We need the lid for a sealed transformer tank that stands outdoors behind a switchgear cabinet. It closes the top through which core and coils are lowered, and comes off for repair.

Datum: the middle of the opening, x along the tank, y to the rear.

- The opening is 1272 × 572 mm. The rim round it is 50 mm wide and carries a gasket.
- The rim has 36 M10 threads: 13 along each long side at y ±316, 111 mm apart, and 5 along each short side at x ±666, 105 mm apart.
- The pressure inside reaches 35 kPa before a valve opens.
- Two upright ribs, 8 mm thick, will be welded across the top at x ±215. The lid is lifted by them.
- An M27 filler boss, 40 mm across, sits on top at x 520, y 180.
- Lifting lugs rise at x ±695. The cabinet's wall is at y −354, and its roof reaches out to y −309, 180 mm above the lid.
- Rain, −30 to +40 °C.
- 300 a year.

Pressure sets the plate: 1.272 × 0.572 × 35 = 25.5 kN push it up, or 0.7 kN on each of the 36 bolts.

**Thickness.** The widest field lies between a rib and the bolts of the short side, 451 mm apart. A strip of 6 mm plate there sees at most 0.75 × 0.035 × 451² / 6² = 148 MPa. S235 yields at 235.

**Outline.** The plate measures 1382 × 682 mm and reaches 5 mm past the rim all round, so rain drips off outside the joint. It still passes between the lifting lugs with 4 mm at each end, and lies 13 mm off the cabinet's wall. The roof overhangs its front edge by 32 mm, so the lid can't be lifted straight off: raise it 120 mm, which clears the lugs, draw it 60 mm to the rear, and only then lift it away. The corners are rounded by 10 mm.

**Holes.** The bolt holes are 12 mm, which gives each M10 bolt 1 mm each way, since 36 must fit at once. The filler's hole is 28 mm, just over its M27 thread, and leaves a ring of plate under the boss for the weld.

The part is flat, so the laser cuts outline and holes in one pass.

The part in CadQuery (millimetres):

```python
"""Tank cover."""

import cadquery as cq

SIDES = (-1, 1)


def row(count, pitch, middle=0):
    return [middle + (i - (count - 1) / 2) * pitch for i in range(count)]


TANK_L = 1280
TANK_D = 580
WRAP_T = 4
RIM_W = 50
RIM_BOLT = 30
COVER_T = 6
RIM_BOLT_X, RIM_BOLT_Y = row(13, 111), row(5, 105)
RIM_INNER_L, RIM_INNER_D = TANK_L - 2 * WRAP_T, TANK_D - 2 * WRAP_T
COVER_BOLTS = [(x, s * (RIM_INNER_D / 2 + RIM_BOLT)) for s in SIDES for x in RIM_BOLT_X] + [(s * (RIM_INNER_L / 2 + RIM_BOLT), y) for s in SIDES for y in RIM_BOLT_Y]
FILLER_AT = (520, 180)
PORT_THREAD = 27


result = (
    cq.Workplane("XY")
    .box(RIM_INNER_L + 2 * RIM_W + 10, RIM_INNER_D + 2 * RIM_W + 10, COVER_T, centered=(True, True, False))
    .edges("|Z")
    .fillet(10)
    .faces(">Z")
    .workplane(origin=(0, 0, COVER_T))
    .pushPoints(COVER_BOLTS)
    .hole(12)
    .pushPoints([FILLER_AT])
    .hole(PORT_THREAD + 1)
)
```
